Gripper users plug in at a robot's elbow, where one M23 signal socket and two M14 air outlets need a firm place. The elbow casting offers a flat boss with two M6 threads, 52 mm apart on a vertical line. From the point midway between them, the boss reaches 10 mm toward the free side, 13 mm the other way and 40 mm up and down. The fittings need open space behind them, so they must lie beyond the boss on the free side. The plug's coupling is 34 mm across, and each air fitting has a 17 mm hexagon. Allow a careless hand pull of 200 N on any of them, among weld spatter. 1,500 a year.

The fittings have to overhang the boss, so the question is how thick a flat plate must be. It is 116 x 88 mm in 4 mm S235, laser cut and painted; a fold would add a step and isn't needed.

The farthest air outlet is 86 mm from the screw line. A 200 N pull away from the boss lifts the plate off the boss's edge, so it bends most across the two 6.6 mm screw holes. It gives 17.2 N m there, and 17,200 / ((88 - 2 x 6.6) x 4² / 6) = 86 MPa, well under the steel's 235.

The socket's 23.5 mm hole is 58 mm out and 20 below the middle. The 14.5 mm air holes are 50 and 86 mm out and 22 above. That leaves about 16 mm between the plug's coupling and the nearer air fitting, and as much between the two air fittings, for fingers. Corners are rounded at 6 mm, since people reach past them.

CAD program (build123d, mm):

```python
"""Tool panel."""

import math
from collections import namedtuple
from functools import cache
from build123d import *

def oblong(x0, x1, y0, y1, r=0):
    return [(x0, y0, r), (x1, y0, r), (x1, y1, r), (x0, y1, r)]


CLEARANCE = {4: 4.5, 5: 5.5, 6: 6.6, 8: 9, 10: 11, 12: 13.5, 16: 17.5, 20: 22}
Bolts = namedtuple("Bolts", "plane spots size grip length")  # plane: the joint face, looking toward the heads
Plug = namedtuple("Plug", "thread nut body rise run lead")
TOOL_PLUG = Plug(23, 34, 28, 34, 40, 18)
AIR_THREAD = 14
TOOL_PANEL, TOOL_SOCKET_AT, AIR_AT = (-106, 10, -44, 44, 4), (-58, -20), [(-86, 22), (-50, 22)]


def tool_panel_bolts(plane=Plane.XY):
    return Bolts(plane, [(0, -26), (0, 26)], 6, TOOL_PANEL[4], 12)


def outline(points, plane=Plane.XY):
    """A closed sketch through (x, y) or (x, y, corner radius)."""
    with BuildSketch(plane) as sketch:
        with BuildLine():
            Polyline([p[:2] for p in points], close=True)
        make_face()
        for x, y, *r in points:
            if r and r[0]:
                fillet(sketch.vertices().sort_by_distance((x, y, 0))[0], r[0])
    return sketch.sketch


def discs(plane, spots, d):
    with BuildSketch(plane) as sketch:
        with Locations(*spots):
            Circle(d / 2)
    return sketch.sketch


def slab(points, plane, z0, z1, mode=Mode.ADD, taper=0):
    extrude(outline(points, plane.offset(z0)), abs(z1 - z0), dir=plane.z_dir * math.copysign(1, z1 - z0), taper=taper, mode=mode)


def rods(plane, d, z0, z1, spots=((0, 0),), mode=Mode.ADD):
    extrude(discs(plane.offset(z0), spots, d), z1 - z0, dir=plane.z_dir, mode=mode)


def bore(plane, d, z0, z1, spots=((0, 0),)):
    rods(plane, d, z0, z1, spots, Mode.SUBTRACT)


def turned(profile, plane=Plane.XY, mode=Mode.ADD, arc=360):
    """A profile (r, z) revolved about the plane's normal."""
    revolve(outline(profile, Plane(plane.origin, plane.x_dir, -plane.y_dir)), Axis(plane.origin, plane.z_dir), arc, mode=mode)


@cache
def hole_shape(*stages):
    """A stepped hole: (diameter, from z, to z) for each stage, z rising."""
    with BuildPart(mode=Mode.PRIVATE) as hole:
        turned([(0, stages[0][1]), *((d / 2, z) for d, *ends in stages for z in ends), (0, stages[-1][2])])
    return hole.part.solid()


def places(bolts, z=0):
    return [bolts.plane.location * Pos(x, y, z) for x, y in bolts.spots]


def cleared(b, counterbore=0, over=20):
    stages = [(CLEARANCE[b.size], 0, b.grip)] + [(counterbore, b.grip, b.grip + over)] * bool(counterbore)
    add([hole_shape(*stages).moved(at) for at in places(b)], mode=Mode.SUBTRACT)


@cache
def make_tool_panel():
    *edges, t = TOOL_PANEL
    with BuildPart() as panel:
        slab(oblong(*edges, 6), Plane.XY, 0, t)
        cleared(tool_panel_bolts())
        bore(Plane.XY, TOOL_PLUG.thread + 0.5, 0, t, [TOOL_SOCKET_AT])
        bore(Plane.XY, AIR_THREAD + 0.5, 0, t, AIR_AT)
    return panel.part


result = make_tool_panel()
```
